- Closes the electrical bay of a mobile disinfection robot, flush with the cabinet's side. Indoor use; 50 a year.
- Opening: 447 wide, 1,022 high. All positions are from its lower left corner, seen from outside.
- Hinges on the left: pin 1 inside the edge, at heights 216 and 808. Each leaf has two M4 screws, 14 from the pin and 28 apart.
- Lock: 19 barrel at (401, 512). The door shuts on a lip 15 behind the cabinet's face.
- Four 120 fans with outside grilles, screws on a 105 square, at (117, 914), (266, 914), (108, 497) and (108, 267).
- Four supplies stand behind it, each 110 wide and 100 high, at 360 across and heights 556, 437, 318 and 199. Their own fans need air through the door.
- Thermometer with a 45 × 22 body at (404, 960); thermostat on two M3 screws at (393, 994) and (393, 979).
- Earth: a flanged M4 × 8 weld stud, a piece of its own, on the inside at (24, 428). The earth wire from the electrical panel ends on it.

A metre-high panel with this many openings needs a stiff rim. I fold 2 mm steel sheet into a tray 15 deep, so its edge meets the lip just as the face comes flush. Outside it measures 443 × 1,018, which leaves 2 mm all round in the opening.

The laser cuts every opening in the flat: 116 mm bores for the fans, the lock's hole and the thermometer's window. Moving a vent then means changing a file and no tool. The thermometer's window is 45.5 × 22.5. At 45 × 22, the very size of the body, the coat would narrow it by some 0.15 and the body wouldn't go in; now some 0.35 of play is left each way, and the 48 × 24 bezel still covers the window.

Each supply gets its own field of level slots, 6 high and 14.5 apart. The smallest field has 7 long and 8 short slots: 7 × 214 + 8 × 106 ≈ 2,350 mm² of free area. The fields follow the supplies' pitch of 119.

Two millimetres are too thin for a good M4 thread, so the hinge screws go into clinch nuts. Their four holes are drilled after folding. The earth stud is welded on and masked before the door is powder coated: the supplies behind it run on 230 V, and painted hinges are no sure earth.

CAD program (CadQuery, mm):

```python
"""Tall door, seen from outside. The origin lies 24 left of the opening's lower left corner and 232 below it; z = 0 is the outer face, and z points out."""

import cadquery as cq

T = 2
BEND_R = 2


class Opening:
    def __init__(self, u0, u1, v0, v1, hinge_side, hinges, lock):  # across, up; heights of hinges and lock
        self.u0, self.u1, self.v0, self.v1 = u0, u1, v0, v1
        self.hinge_side, self.hinges, self.lock = hinge_side, hinges, lock


TALL_DOOR = Opening(24, 471, 232, 1254, -1, (448, 1040), 744)
DOOR_GAP = 2
DOOR_DEPTH = 15
LOCK_INSET = 46
LOCK_HOLE = 19
HINGE_HOLES = (14, 14)
FAN_PITCH = 105
FAN_HOLE = 116
TALL_GRILLES = [(141, 1146), (290, 1146), (132, 729), (132, 499)]
SLOT, SLOT_PITCH, FIELD_PITCH, FIELD_TOP = 6, 14.5, 119, 831
DISPLAY, DISPLAY_AT, SWITCH_HOLES = (48, 24), (428, 1192), [(417, 1226), (417, 1211)]
CLEAR = {3: 3.4, 4: 4.5}
CLINCH = {4: (5.4, 7.9, 2)}  # self-clinching nuts: hole, body, height


def corners_of(a, b, at=(0, 0)):
    return [(at[0] + s * a / 2, at[1] + t * b / 2) for s, t in ((1, 1), (-1, 1), (-1, -1), (1, -1))]


def strip(plane, a, b, depth):
    """The section of folded sheet: a web from a to b with its outer face at height 0, and a wall down at each end."""
    bend = BEND_R + T
    return (
        plane.moveTo(a, -depth)
        .lineTo(a, -bend)
        .tangentArcPoint((a + bend, 0), relative=False)
        .lineTo(b - bend, 0)
        .tangentArcPoint((b, -bend), relative=False)
        .lineTo(b, -depth)
        .lineTo(b - T, -depth)
        .lineTo(b - T, -bend)
        .tangentArcPoint((b - bend, -T), relative=False)
        .lineTo(a + bend, -T)
        .tangentArcPoint((a + T, -bend), relative=False)
        .lineTo(a + T, -depth)
        .close()
    )


def tray(x0, x1, y0, y1, depth):
    """Sheet with its outer face at z = 0 and walls folded down. The corners stay open, 4 x 4."""
    bend = BEND_R + T
    across = strip(cq.Workplane("YZ", origin=(x0 + bend, 0, 0)), y0, y1, depth).extrude(x1 - x0 - 2 * bend)
    along = strip(cq.Workplane("XZ", origin=(0, y0 + bend, 0)), x0, x1, depth).extrude(-(y1 - y0 - 2 * bend))
    return across.union(along)


def hinge_axis(door):
    return (door.u0 if door.hinge_side < 0 else door.u1) - door.hinge_side * DOOR_GAP / 2


def lock_at(door):
    return (door.u1 if door.hinge_side < 0 else door.u0) + door.hinge_side * LOCK_INSET, door.lock


def hinge_holes(door):
    x = hinge_axis(door) - door.hinge_side * HINGE_HOLES[0]
    return [(x, v + s * HINGE_HOLES[1]) for v in door.hinges for s in (1, -1)]


def door_blank(door, grilles):
    return (
        tray(door.u0 + DOOR_GAP, door.u1 - DOOR_GAP, door.v0 + DOOR_GAP, door.v1 - DOOR_GAP, DOOR_DEPTH)
        .copyWorkplane(cq.Workplane("XY"))
        .pushPoints([lock_at(door)])
        .circle((LOCK_HOLE + 0.2) / 2)
        .cutBlind(-T)
        .pushPoints(grilles)
        .circle(FAN_HOLE / 2)
        .cutBlind(-T)
        .pushPoints([p for at in grilles for p in corners_of(FAN_PITCH, FAN_PITCH, at)])
        .circle(CLEAR[4] / 2)
        .cutBlind(-T)
        .pushPoints(hinge_holes(door))
        .circle(CLINCH[4][0] / 2)
        .cutBlind(-T)
    )


part = door_blank(TALL_DOOR, TALL_GRILLES)

for u0, u1, first_rows, other_rows in ((340, 377, 7, 5), (387, 406, 4, 7), (411, 430, 4, 7)):
    vents = [
        ((u0 + u1) / 2, FIELD_TOP - field * FIELD_PITCH - k * SLOT_PITCH)
        for field in range(4)
        for k in range(other_rows if field else first_rows)
    ]
    part = part.cut(cq.Workplane("XY").pushPoints(vents).slot2D(u1 - u0, SLOT).extrude(-T))

# the thermometer's window, 0.5 over its 45 x 22 body for the coat and some play
window = (
    cq.Workplane("XY")
    .box(DISPLAY[0] - 2.5, DISPLAY[1] - 1.5, T)
    .edges("|Z")
    .fillet(1)
    .translate((*DISPLAY_AT, -T / 2))
)
switches = cq.Workplane("XY").pushPoints(SWITCH_HOLES).circle(CLEAR[3] / 2).extrude(-T)

result = part.cut(window).cut(switches)
```
